- This is the mass that stores the charge in one positive plate of a six-cell, 12 V starter battery. The battery must give at least 30 Ah.
- Each cell has five such plates, so 30 go into a battery and 6,000,000 are needed a year.
- It is carried by a metal grid 112 mm wide, 132 mm high and 0.9 mm thick, with 88 openings of about 12.2 x 10.1 mm.
- The cell also holds six negative plates, 0.9 mm thick, and twelve layers of mat, 1.2 mm thick when free. The mats must stay squeezed by 15 to 30% over the plate's whole height.
- The cell's walls are drafted. They leave the stack 22.3 mm at the plates' feet and 24.6 mm at their tops.
- It stands in acid. First sets are dry, in stocked materials, which include no lead paste; the sizes must serve working batteries too.

Squeeze on the mats decides this shape, because the cell is 2.3 mm longer at the plates' tops than at their feet.

- **Taper:** the paste is 1.2 mm thick at the foot and 1.6 mm at the top. At the foot each mat gets (22.3 - 5 x 1.2 - 6 x 0.9) / 12 = 0.91 mm, a squeeze of 24%. At the top it is 22%; an even 1.2 mm would leave only 8%.
- **Hold on the grid:** paste is pressed through the openings and cured. It covers the wires by 0.15 mm at the foot and 0.35 mm at the top, and the two faces join through all 88 openings.
- **Capacity:** a plate holds 17.1 cm³, so a cell has 86 cm³. As lead dioxide at half porosity that is about 400 g, or 90 Ah in theory. If a third of it works, the cell gives 30 Ah, just what is needed, with none to spare; to be tested.
- **Material:** quartz sand for the dry sets, in grains under 0.1 mm and bound with epoxy, as sand alone would fall out of the grid; lead dioxide for working batteries.

The part in build123d (millimetres):

```python
"""Positive paste."""

from functools import cache
from build123d import *

POS_T = 1.2
PLATE_W, PLATE_H, FRAME, TOP_BAR, LUG_W, LUG_H, LUG_Y = 112, 132, 2, 4, 20, 10, 28
POS_GRID_T = 0.9
COLUMNS = 8
ROWS = 11
WIRE = 1.5
MESH_W, MESH_H = (PLATE_W - 2 * FRAME + WIRE) / COLUMNS, (PLATE_H - FRAME - TOP_BAR + WIRE) / ROWS
MESH_Z = (FRAME + PLATE_H - TOP_BAR) / 2
GRID_OUTLINE = [(-PLATE_W / 2, 0), (PLATE_W / 2, 0), (PLATE_W / 2, PLATE_H), (LUG_Y + LUG_W / 2, PLATE_H),
                (LUG_Y + LUG_W / 2, PLATE_H + LUG_H), (LUG_Y - LUG_W / 2, PLATE_H + LUG_H),
                (LUG_Y - LUG_W / 2, PLATE_H), (-PLATE_W / 2, PLATE_H)]
POS_TOP_T = 1.6


def both_sides(points):
    """An outline from its right half."""
    return points + [(-x, y) for x, y in reversed(points)]


@cache
def grid(thickness):
    """A punched mesh with a heavier top bar and a lug"""
    with BuildPart() as mesh:
        with BuildSketch(Plane.YZ):
            Polygon(GRID_OUTLINE, align=None)
            with Locations((0, MESH_Z)), GridLocations(MESH_W, MESH_H, COLUMNS, ROWS):
                Rectangle(MESH_W - WIRE, MESH_H - WIRE, mode=Mode.SUBTRACT)
        extrude(amount=thickness / 2, both=True)
    return mesh.part


foot = POS_T
top = POS_TOP_T
grid_thickness = POS_GRID_T

with BuildPart() as mass:
    with BuildSketch(Plane.XZ):
        Polygon(both_sides([(foot / 2, 0), (top / 2, PLATE_H)]), align=None)
    extrude(amount=PLATE_W / 2, both=True)
    add(grid(grid_thickness), mode=Mode.SUBTRACT)

result = mass.part
```
